- A robot's hollow cast base is open underneath; this piece shuts it against coolant mist and dust from the floor.
- Datum: the base's underside, which is left as cast, and its vertical axis. The floor is 7 mm below.
- Opening: 352 mm across. Six M5 threads, 10 mm deep, lie on a 372 mm circle, the first at 30°, evenly spaced.
- The base's feet leave a free circle of 407.6 mm.
- It carries only its own weight, and stands above a floor that is often wet.
- It comes off for access to the cables and screws inside.
- Quantity: 600 a year.

Only 7 mm separate the base from the floor, so the cover has to be flat and thin. A disc laser-cut from 2 mm sheet leaves 5 mm, enough for low screw heads, and needs no tooling.

At 388 mm across it overlaps the opening by 18 mm all round and stays 9.8 mm clear of the feet. Each hole's centre is 8 mm from the rim. The holes are 5.5 mm, so six M5 screws find their threads without fitting work.

Laid bare, the plate does not keep mist out: the cast face may be some tenths of a millimetre out of flat, and the screws are 186 mm apart. So it goes on with a 3 mm bead of neutral-cure silicone all round, in the 7.25 mm between the opening and the screw holes, and its screws are tightened while the bead is wet. The silicone also glues it on: to take the plate off, fitters draw the screws and cut the bead with a thin blade from the rim. Before it goes back, they clean both faces with a plastic scraper and lay a fresh bead.

The disc weighs about 1.9 kg, nothing for six screws. Galvanised DX51D suits the wet floor below and needs no paint, which fitters would scratch each time they take the plate off.

The model, in CadQuery:

```python
"""Bottom plate. z = 0 lies against the base's underside, and +z points down to the floor."""

import math
import cadquery as cq

CLEAR = {3: 3.4, 4: 4.5, 5: 5.5, 6: 6.6, 8: 9, 10: 11, 12: 13.5, 14: 15.5, 16: 18}


def polar(r, angle):
    return r * math.cos(math.radians(angle)), r * math.sin(math.radians(angle))


def spread(count, start=0):
    return [start + 360 * k / count for k in range(count)]


SHEET = 2
BOTTOM_D, BOTTOM_HOLES = 388, [polar(186, a) for a in spread(6, 30)]  # the plate that shuts the hollow base, on a bead of silicone inside the screws

result = (
    cq.Workplane("XY")
    .circle(BOTTOM_D / 2)
    .pushPoints(BOTTOM_HOLES)
    .circle(CLEAR[5] / 2)
    .extrude(SHEET)
)
```
